The plastic shell of a drone's hull has to be held to an aluminium frame plate beside each rotor strut. This piece gives the shell's screws something to bite in.

- The frame plate is 3 mm thick and stands square to the shell. Its edge ends 3 mm short of the shell's inner face, up to 15 mm below the top screw; from there on up it slopes away from the shell.
- Three flanged M4 screws, 10 mm long, come through the 3 mm shell and 0.2 mm of sealant. They sit 19 mm from the plate's face, at heights of 0, 85 and 210 mm.
- Another strip on the shell begins 35 mm from the plate's face; stay clear of it.
- Rotor wash and handling pull up to 100 N on a screw.
- The screws are undone for service, from outside only.
- Outdoors, light rain.
- Needed: 120 a year.

With no access from behind, the threads must be in the piece itself. The screws reach 6.8 mm past the shell and sealant. A 4.76 mm plate gives 1.2 diameters of thread, ample for 100 N.

It is a flat strip of 6061, 32 x 230 mm, cut by laser and then tapped. The same alloy as the frame lets it be welded along the plate's edge, so nothing can drop into the hull when the shell comes off.

The 32 mm width leaves 3 mm to the neighbouring strip, and 13 mm of metal from the screws' axes to the free edge. The length runs 10 mm past the first and the last screw. The top 25 mm stand above the plate's straight edge and stay unwelded. The top screw's 100 N then pulls 24 mm from the weld's end; even if only a 32 mm wide section took it, the strip would bend at 20 MPa, against some 100 MPa that 6061 bears beside a weld. No bend is needed, since the strip lies flat behind the shell.

CAD program (build123d, mm):

```python
"""Cleat."""

from functools import cache
from build123d import *

SIDE_SCREW_X, SIDE_SCREW_ZS = 548, (1460, 1545, 1670)  # beside each strut's root
SHEET_T = 3.04
TAPPED_T = 4.76
FRAME_XS = (570, 676)
CLEAT = (32, 1450, 1680)
WINDOW_R = 14


def sheet(outline, thickness, holes=()):
    """A flat piece on z = 0; holes are (x, y, diameter)."""
    with BuildPart() as piece:
        with BuildSketch():
            add(outline)
            for x, y, d in holes:
                with Locations((x, y)):
                    Circle(d / 2, mode=Mode.SUBTRACT)
        extrude(amount=thickness)
    return piece.part


def panel(corners, windows=(), radius=WINDOW_R):
    """An outline with lightening windows (x0, y0, x1, y1)."""
    with BuildSketch() as outline:
        Polygon(*corners, align=None)
        for x0, y0, x1, y1 in windows:
            with Locations(((x0 + x1) / 2, (y0 + y1) / 2)):
                RectangleRounded(abs(x1 - x0), abs(y1 - y0), min(radius, 0.3 * abs(x1 - x0), 0.3 * abs(y1 - y0)), mode=Mode.SUBTRACT)
    return outline.sketch


def rectangle(x0, y0, x1, y1):
    return (x0, y0), (x1, y0), (x1, y1), (x0, y1)


def cleat_holes():
    return [(SIDE_SCREW_X, z, 4) for z in SIDE_SCREW_ZS]


@cache
def make_cleat():
    """Welded along the frame plate's edge. It lies flat: the plate's face is at x = 566.96, and the first screw, height 0, at y = 1460."""
    x, (width, low, high) = FRAME_XS[0] - SHEET_T, CLEAT
    return sheet(panel(rectangle(x - width, low, x, high)), TAPPED_T, cleat_holes())


result = make_cleat()
```
